Twelve UV-C lamps stand in a circle, and the light they send inward would be lost. A column inside the circle has to send it back out, and hide the wiring to the lamps' upper ends. Datum: z = 0 at the lower seat's floor.

- Lamps: 25.5 mm across, at radius 129.5.
- Seats at both ends: sockets 144.8 mm across with a lip 10 mm wide. The upper seat's floor is at z = 1,172, with a foam pad on it, 8 mm thick when free, to press the column down.
- Each socket and the cover over it hide whatever lies within 15 mm of the seat's floor.
- A screw head in the lower seat, 7 mm across and 4 mm high, at radius 68.5 and 90°, must stop the column turning.
- An M5 press-in earth stud (5 mm hole) must be out of sight.
- At least 120 mm inside for wires and air.
- One per tower, 50 a year.

Few metals reflect UV-C well, and polished aluminium is the practical one. A 6063 tube has only to be sawn to length and polished. But 144 x 1.5 mm is not a usual stock size: the tube has to be drawn to order, so the price must include a die and the mill's least quantity, against about 58 m a year.

The sockets set its outside at 144 mm, which leaves about 45 mm to the lamps. The wall is 1.5 mm, since the column carries only itself, about 2.1 kg. Its bore is 141 mm, more than the wires and air need.

The length is 1,166.5 mm. Between the seats' floors that leaves 5.5 mm for the 8 mm pad, so the foam is squeezed by 2.5 mm and holds the column down without rattle.

At 90° the lower end has a notch, 7 mm wide and 6 mm high, with rounded corners. It drops over the screw head with room above it, so the column still stands on the lip. The earth stud's hole is at 135°, 7.5 mm up, inside the hidden 15 mm.

The model, in CadQuery:

```python
"""Column."""

import cadquery as cq

DECK_Z = 460
REAR = 90
TOP_Z = 1714
RING_H = 55
COLUMN_D = 144
COLUMN_WALL = 1.5
SEAT_DEPTH = 15
KEY_AT, NOTCH_W, NOTCH_H, NOTCH_R = (REAR, 68.5), 7, 6, 2.5  # a screw head in the lower seat keeps the column from turning
PAD_GAP = 5.5
RING_LIFT = 1  # the cover over each seat stands this far off the deck or the top plate
COLUMN_EARTH = (135, 7.5)
EARTH_HOLE = 5
COLUMN_Z = DECK_Z + RING_LIFT + RING_H - SEAT_DEPTH
COLUMN_L = TOP_Z - DECK_Z - 2 * (COLUMN_Z - DECK_Z) - PAD_GAP


def around(body, angle):
    """A body drawn along x, turned to an angle about the tower's axis."""
    return body.rotate((0, 0, 0), (0, 0, 1), angle)


def tube(d, wall, length):
    return cq.Workplane("XY").circle(d / 2).circle(d / 2 - wall).extrude(length)


notch = (
    cq.Workplane("YZ")
    .rect(NOTCH_W, 2 * NOTCH_H)
    .extrude(COLUMN_D)
    .edges("|X")
    .fillet(NOTCH_R)
)

# earth stud, down in the lower seat
earth_hole = (
    cq.Workplane("YZ", origin=(COLUMN_D / 2, 0, COLUMN_EARTH[1]))
    .circle(EARTH_HOLE / 2)
    .extrude(-2 * COLUMN_WALL)
)

column = (
    tube(COLUMN_D, COLUMN_WALL, COLUMN_L)
    .cut(around(notch, KEY_AT[0]))
    .cut(around(earth_hole, COLUMN_EARTH[0]))
)

result = column
```
